Five places in a toy robot, the face, neck, crown and both forearms, are to share one connecting piece, which makes 250,000 a year. With one fastener position as datum, the forearm has pegs at (15, 0) and (30, 0) and pins at (0, 15) and (15, 15) mm, the neck has pegs at (0, 0), (30, 0), (0, 15), (15, 15) and (30, 15), the face has pins at (0, 0) and (30, 0), and the crown has pegs at (15, 0) and (15, 15) with pins at (0, 15) and (30, 15). Pins and pegs have necks of 8.45 mm, ends that spring to 8.68 and barbs of 9.2 that need a ledge 5.5 mm in; a child pushes each home with up to 20 N, from either face.

Laid over each other, the five patterns fill a grid of three by two holes at 15 mm, and nothing outside it. One plate of 44.8 x 29.8 mm therefore does all five jobs, and a packer can't mix up versions.

Fasteners come from both faces, so the plate is symmetrical about its middle. It is 7.5 mm thick, and each 8.6 mm hole has a 10 mm counterbore, 2 mm deep, on either side for the barbs.

At 250,000 a year, press time counts. I core the ABS down to a 1.6 mm web, a 1.3 mm rim and 12.6 mm bosses with 2 mm walls, which grow to 3.1 mm where a boss runs into the rim. Ribs 1.2 mm wide tie neighbouring bosses together and carry the push of a pin into the rest of the plate. The outer walls have 1 degree of draft from the middle to each face, to suit a plain two-plate mould. The pockets are 2.95 mm deep on each side, and with straight walls they and the ribs would drag on the steel as the mould opens. So both have 0.6 degree, as the holes do, and the pockets widen toward each face; that adds 0.03 mm to a wall at the web and takes nothing off it at the face.

CAD program (FreeCAD, mm):

```python
"""Small plate. The origin is its middle, halfway through the thickness; the brief's datum (0, 0) is the hole at (-15, -7.5)."""

import math
import FreeCAD as App
import Part
from FreeCAD import Vector

PITCH = 15
THICK = PITCH / 2               # of the plate
EDGE = PITCH / 2 - 0.1          # from a hole to the edge of its plate
BORE = 8.6
RECESS, RECESS_DEEP = 10, 2     # counterbore on both sides, for the barbs
BOSS = 12.6
RIM, WEB = 1.3, 1.6
RIB, RIB_HIGH = 1.2, 4.4
PIP, PIP_HIGH = 1.1, 0.5        # a round pip in the middle of each rib
LEAD_IN = 0.3
DRAFT, CORE_DRAFT = 1, 0.6      # outer walls; core pins, pockets and ribs
UP = Vector(0, 0, 1)


def grid(columns, rows):
    return [((i - (columns - 1) / 2) * PITCH, (j - (rows - 1) / 2) * PITCH) for i in range(columns) for j in range(rows)]


def slope(long, degrees=CORE_DRAFT):
    return long * math.tan(math.radians(degrees))


def socket(through=THICK):
    """The room of one hole, along z about the middle of the piece."""
    face, floor, mouth, seat = through / 2, through / 2 - RECESS_DEEP, RECESS / 2, BORE / 2 + slope(1)
    waist = (seat - slope(THICK / 2 - RECESS_DEEP), face - THICK / 2)
    half = [waist, (seat, floor), (mouth - slope(RECESS_DEEP, DRAFT), floor), (mouth, face - LEAD_IN), (mouth + LEAD_IN, face), (0, face)]
    points = [Vector(r, 0, -z) for r, z in half[::-1] if z] + [Vector(r, 0, z) for r, z in half]
    return Part.Face(Part.makePolygon(points + points[:1])).revolve(Vector(), UP, 360)


def block(columns, rows):
    """The upper half of the plate, still solid, with drafted walls and a rounded upper edge."""
    top, radius = THICK / 2, 0.4
    draft = math.radians(DRAFT)
    centre = Vector(EDGE - slope(top - radius, DRAFT) - radius / math.cos(draft), 0, top - radius)

    def on_round(angle):
        return centre + Vector(math.cos(angle), 0, math.sin(angle)) * radius

    low, high = on_round(draft), on_round(math.pi / 2)
    section = Part.Face(Part.Wire([
        Part.LineSegment(Vector(0, 0, 0), Vector(EDGE, 0, 0)).toShape(),
        Part.LineSegment(Vector(EDGE, 0, 0), low).toShape(),
        Part.Arc(low, on_round((draft + math.pi / 2) / 2), high).toShape(),
        Part.LineSegment(high, Vector(0, 0, top)).toShape(),
        Part.LineSegment(Vector(0, 0, top), Vector(0, 0, 0)).toShape(),
    ]))

    x, y = (columns - 1) * PITCH / 2, (rows - 1) * PITCH / 2
    corners = [Vector(x, y, 0), Vector(-x, y, 0), Vector(-x, -y, 0), Vector(x, -y, 0)]
    pieces = []
    for i, corner in enumerate(corners):
        side = section.rotated(Vector(), UP, 90 * i).translated(corner)
        pieces.append(side.revolve(corner, UP, 90))
        pieces.append(side.extrude(corners[i - 1] - corner))
    core = Part.makeBox(2 * x, 2 * y, top, Vector(-x, -y, 0))
    return core.multiFuse(pieces).removeSplitter()


def pockets(holes, narrow, z):
    """What lies between the rim and the bosses, at a height where the draft has drawn the walls in by so much."""
    boss, radius = BOSS / 2 + narrow, 0.55 - narrow
    # from a hole to the centre of the fillet between its boss and the rim
    across = EDGE - RIM - narrow - radius
    along = math.sqrt((boss + radius) ** 2 - across ** 2)
    touch = boss / (boss + radius)

    around = [Vector(x, y, z) for x, y in holes[::2] + holes[::-2]]     # counterclockwise, for two rows
    edges = []
    for i, b in enumerate(around):
        a, c = around[i - 1], around[(i + 1) % len(around)]
        u, v = (b - a).normalize(), (c - b).normalize()
        out_u, out_v = Vector(u.y, -u.x, 0), Vector(v.y, -v.x, 0)
        first = a + u * along + out_u * across
        last = b - u * along + out_u * across
        start = a + (first - a) * touch
        end = b + (last - b) * touch
        following = b + (v * along + out_v * across) * touch
        first_middle = first + ((a - first).normalize() + out_u).normalize() * radius
        last_middle = last + ((b - last).normalize() + out_u).normalize() * radius
        edges += [
            Part.Arc(start, first_middle, first + out_u * radius).toShape(),
            Part.LineSegment(first + out_u * radius, last + out_u * radius).toShape(),
            Part.Arc(last + out_u * radius, last_middle, end).toShape(),
            Part.Arc(end, b - (out_u + out_v).normalize() * boss, following).toShape(),
        ]
    return Part.Wire(edges)


def pierced(columns, rows):
    """A plate with a rim and a boss at each hole, on a web in the middle."""
    holes = grid(columns, rows)
    # the pockets widen from the web, and have their nominal outline at the plate's face
    hollow = [pockets(holes, slope(THICK / 2 - z), z) for z in (WEB / 2, THICK)]
    neighbours = [(a, b) for a in holes for b in holes if a < b and abs(math.dist(a, b) - PITCH) < 0.01]

    # in this plate the pockets of one side are a single room
    plate = block(columns, rows).cut(Part.makeLoft(hollow, True, True))

    long, high = PITCH - BOSS + 1, RIB_HIGH / 2
    foot, crest = RIB / 2, RIB / 2 - slope(high)
    profile = Part.makePolygon([
        Vector(-long / 2, -foot, 0),
        Vector(-long / 2, foot, 0),
        Vector(-long / 2, crest, high),
        Vector(-long / 2, -crest, high),
        Vector(-long / 2, -foot, 0),
    ])
    rib = Part.Face(profile).extrude(Vector(long, 0, 0))
    pip = Part.makeCone(PIP / 2, PIP / 2 - 0.1, PIP_HIGH, Vector(0, 0, high))
    rib = rib.fuse(pip)
    ribs = []
    for a, b in neighbours:
        angle = math.degrees(math.atan2(b[1] - a[1], b[0] - a[0]))
        place = App.Placement(Vector((a[0] + b[0]) / 2, (a[1] + b[1]) / 2, 0), App.Rotation(UP, angle))
        ribs.append(rib.transformed(place.toMatrix()))
    plate = plate.multiFuse(ribs).removeSplitter()

    plate = plate.fuse(plate.mirror(Vector(), UP)).removeSplitter()
    room = socket()
    for x, y in holes:
        plate = plate.cut(room.translated(Vector(x, y, 0)))
    return plate


columns = 3
rows = 2

result = pierced(columns, rows)
Part.show(result)
```
